A robot's gear train needs a fixed axle for its intermediate gear, carried by one aluminium wall only. Yearly need: 600.

- Datum: the wall's outer face, z outward.
- The wall is 14 mm thick, with a 25 mm reamed bore. On its inner side is a counterbore, 33 mm across and 4 mm deep.
- Outside, a loose spacer ring fills z = 0 to 10 and a 6205 bearing (bore 25 mm) z = 10 to 25. Both must be clamped tight to the wall.
- Load: 1.65 kN across the axle at the bearing's middle, z = 17.5, in either direction.
- Nothing may stand proud of the wall's inner face, or beyond z = 33.
- The gear and bearing must come off from outside while the axle stays in the wall.

One wall must hold an overhung axle, so I clamp the whole stack instead of relying on the bore. A 32 mm head, 3.5 mm thick, sits 0.5 mm below the wall's inner face. From outside, a screw with a wide washer pulls bearing, spacer and wall against it.

The shank ends at z = 24.5, 0.5 mm short of the bearing's face, so the washer presses on the ring and not on the stud. An M10 thread 20 mm deep takes the screw.

Bending at the wall is 1,650·17.5 = 29 N m. On a 25 mm section of 1,534 mm³ that is 19 MPa, so the bearing's bore sets the diameter, not strength. The stud is turned from 42CrMo4 and its shank ground to 25.012 mm: a light press in the wall, which keeps it there when the gear comes off, provided that the bore is reamed to M7 (24.979 to 25.000 mm). In an H7 bore the shank could be 0.009 mm loose.

The same shank grips the bearing by 0.012 to 0.022 mm, so the bearing comes off with a puller, and the head holds the axle against the pull. A new bearing is drawn on with a nut and the wide washer on a threaded rod in the M10 thread, as a push from outside could drive the axle inward out of the wall. A longer screw would reach the end of the 20 mm thread before the bearing is home.

No grinding wheel can leave a square corner under the head, and a radius there would hold the head off the wall. So the shank has an undercut beside the head, 2 mm wide and 0.3 mm deep, in which the wheel runs out. That leaves 8 of the bore's 10 mm to grip the shank. Even if the bore gave no support, the load would bend the undercut with 1,650·27.5 = 45 N m, which is 32 MPa on its 1,428 mm³.

The model, in build123d:

```python
"""Idler stud."""

from functools import cache
from math import acos, radians, sin, tan
from build123d import *

lead_in = 0.8
turret_y = 190
gear_plane = 214
idler_bearing = (25, 52, 15)
PITCH = {3: 0.5, 4: 0.7, 5: 0.8, 6: 1.0, 8: 1.25, 10: 1.5, 12: 1.75, 16: 2.0}


def legs(points):
    """A closed outline as legs (start, middle of an arc or None, end). A third number rounds the corner, or chamfers it if negative."""
    turns = []
    for before, here, after in zip([points[-1], *points], points, [*points[1:], points[0]]):
        p, size = Vector(*here[:2]), here[2] if len(here) > 2 else 0
        u, v = (Vector(*before[:2]) - p).normalized(), (Vector(*after[:2]) - p).normalized()
        half = acos(max(-1, min(1, u.dot(v)))) / 2
        back = size / tan(half) if size > 0 else -size
        turns.append((p + u * back, p + (u + v).normalized() * (size / sin(half) - size) if size > 0 else None, p + v * back))
    out = []
    for turn, following in zip(turns, [*turns[1:], turns[0]]):
        out += [leg for leg in (turn, (turn[2], None, following[0])) if (leg[2] - leg[0]).length > 1e-6]
    return out


def outline(points, z=0, frame=Location()):
    edges = [Edge.make_line(a, b) if m is None else Edge.make_three_point_arc(a, m, b) for a, m, b in legs(points)]
    return Face(Wire(edges)).moved(frame * Pos(0, 0, z))


def section(profile, frame=Location()):
    """The half section (radius, z) of a round body, for a revolve."""
    return outline(profile, 0, frame * Plane.XZ.location)


def spots(points, z, way=1, frame=Location()):
    """Places for holes and screws on the plane z, their axes pointing out of the face."""
    return [frame * Location((*p[:2], z), (0 if way > 0 else 180, 0, 0)) for p in points]


def holes(piece, places, d, depth, kind="drill", blind=False, pitch=None, point=140):
    """Enters holes in the hole table of the piece being built. Kinds: drill, tap, ream, flat (counterbore), sink, bore, seat (a bore with a lead-in)."""
    r, end = d / 2, depth
    profile = [(0, 0), (r, 0), (r, -depth), (0, -depth)]
    if kind == "sink":
        profile = [(0, 0), (r, 0), (0, -r)]
    elif kind == "seat":
        profile[1:2] = [(r + lead_in, 0), (r, -lead_in)]
    elif kind == "tap" and blind:
        core, end = (d - PITCH[d]) / 2, depth + 2 * PITCH[d]
        profile = [*profile[:3], (core, -depth), (core, -end), (0, -end - core * tan(radians(20)))]
    elif blind and kind != "bore":
        profile[3] = (0, -depth - r / tan(radians(point / 2)))
    cutter = Solid.revolve(section(profile), 360, Axis.Z)
    piece.table = [*piece.table, *(dict(place=p, d=d, depth=depth, end=end, kind=kind, blind=blind, pitch=pitch, room=cutter.moved(p)) for p in places)]


def done(piece):
    """The piece with the holes of its table cut."""
    part, table = piece.part, piece.table
    if table:
        with BuildPart() as drilled:
            add(part)
            add([hole["room"] for hole in table], mode=Mode.SUBTRACT)
        part = drilled.part
    part.table = table
    return part


idler_top = gear_plane + idler_bearing[2]
stud_d, stud_head = idler_bearing[0] + 0.012, turret_y + 4
undercut_width, undercut_depth = 2, 0.3  # beside the head, where the grinding wheel runs out
undercut_r = stud_d / 2 - undercut_depth
idler_stud_profile = [(0, turret_y + 0.5), (16, turret_y + 0.5, -0.5), (16, stud_head), (undercut_r, stud_head, 0.2), (undercut_r, stud_head + undercut_width - undercut_depth),
                      (stud_d / 2, stud_head + undercut_width), (stud_d / 2, idler_top - 0.5, -1), (0, idler_top - 0.5)]


@cache
def make_idler_stud():
    """Its screw clamps wall, spacer and bearing against its head. The wall's outer face, z = 0 in the brief, lies at z = 204 here."""
    with BuildPart() as p:
        p.table = []  # of holes
        revolve(section(idler_stud_profile), Axis.Z)
        holes(p, spots([(0, 0)], idler_top - 0.5), 10, 20, "tap", True)
    return done(p)


result = make_idler_stud()
```
